This is the pressing face of a hand ricer's plunger. It runs in a cup of 81.4 mm bore with a flared mouth, and the cup's wall is its only guide.

Datum: centre of the cup's floor, inside. The floor is flat to 15 mm radius, then rises outward at 6.5° to a corner of 3.7 mm radius. Its holes add up to 1,150 mm². A steel stem stands across your upper face on a foot 52 mm wide and 2.5 mm thick, whose sole has the same flat and cone. The stem leans as the lever moves, so you enter aslant and are still tilted about 11° during early pressing. You end level, just off the floor.

The stem pushes with up to 617 N. Little potato may escape upward. Dishwasher, 100 °C. 40,000 per year.

A thin flat plate would open a wide gap as it tilts, and a thick one would be heavy. A shallow drawn dish avoids both.

It is 80.4 mm across, 0.5 mm clear all round when level. The ring gap is 127 mm², 11% of the holes' area, so most of the potato goes down. The upturned edge has a straight part 6.5 mm high. Tilted by 11°, it leaves about 1.2 mm across the bore; without it there would be about 2.5 mm. Its diagonal is √(80.4² + 6.5²) = 80.7 mm, less than the bore, so it cannot wedge.

A 4 mm edge radius leads it into the mouth. The face copies the floor's flat and cone, so little potato stays behind, and the cone stiffens it.

I use 2 mm 304, thick enough to take a fillet weld along the stem's foot. It is blanked, drawn, restruck to hold the diameter, and trimmed to 13 mm high.

The part in FreeCAD (millimetres):

```python
"""Disc. The origin is the centre of its underside, 0.1 mm above the cup's floor at the end of the stroke."""

from math import cos, radians, sin, tan

import FreeCAD as App
import Part
from FreeCAD import Vector

FLAT_R, FLOOR_SLOPE, FLOOR_R = 15, 6.5, 12  # floor and disc are shallow cones, which bear the pressure
DISC_D = 80.4
DISC_H = 13
DISC_T = 2
DISC_R = 4


def floor_rise(r):
    return max(r - FLAT_R, 0) * tan(radians(FLOOR_SLOPE))


def arc_point(centre, radius, angle):
    return centre + Vector(radius * cos(radians(angle)), 0, radius * sin(radians(angle)))


def line(start, end):
    return Part.LineSegment(start, end).toShape()


def arc(centre, radius, start, end):
    return Part.Arc(
        arc_point(centre, radius, start),
        arc_point(centre, radius, (start + end) / 2),
        arc_point(centre, radius, end),
    ).toShape()


def shell_section(diameter, t, foot_r, height):
    """Half the section of a drawn shell with a coned floor."""
    r = diameter / 2
    slope = FLOOR_SLOPE - 90  # direction from an arc's centre to the coned floor
    floor_c = Vector(FLAT_R - FLOOR_R * tan(radians(FLOOR_SLOPE / 2)), 0, FLOOR_R)
    foot_c = Vector(r - foot_r, 0, floor_rise(r) + foot_r * tan(radians(-slope / 2)))
    edges = [
        line(Vector(0, 0, 0), Vector(floor_c.x, 0, 0)),
        arc(floor_c, FLOOR_R, -90, slope),
        line(arc_point(floor_c, FLOOR_R, slope), arc_point(foot_c, foot_r, slope)),
        arc(foot_c, foot_r, slope, 0),
        line(Vector(r, 0, foot_c.z), Vector(r, 0, height)),
        line(Vector(r, 0, height), Vector(r - t, 0, height)),
        line(Vector(r - t, 0, height), Vector(r - t, 0, foot_c.z)),
        arc(foot_c, foot_r - t, 0, slope),
        line(arc_point(foot_c, foot_r - t, slope), arc_point(floor_c, FLOOR_R - t, slope)),
        arc(floor_c, FLOOR_R - t, slope, -90),
        line(Vector(floor_c.x, 0, t), Vector(0, 0, t)),
        line(Vector(0, 0, t), Vector(0, 0, 0)),
    ]
    return Part.Face(Part.Wire(edges))


disc = shell_section(DISC_D, DISC_T, DISC_R, DISC_H).revolve(Vector(0, 0, 0), Vector(0, 0, 1), 360)

result = disc
Part.show(result)
```
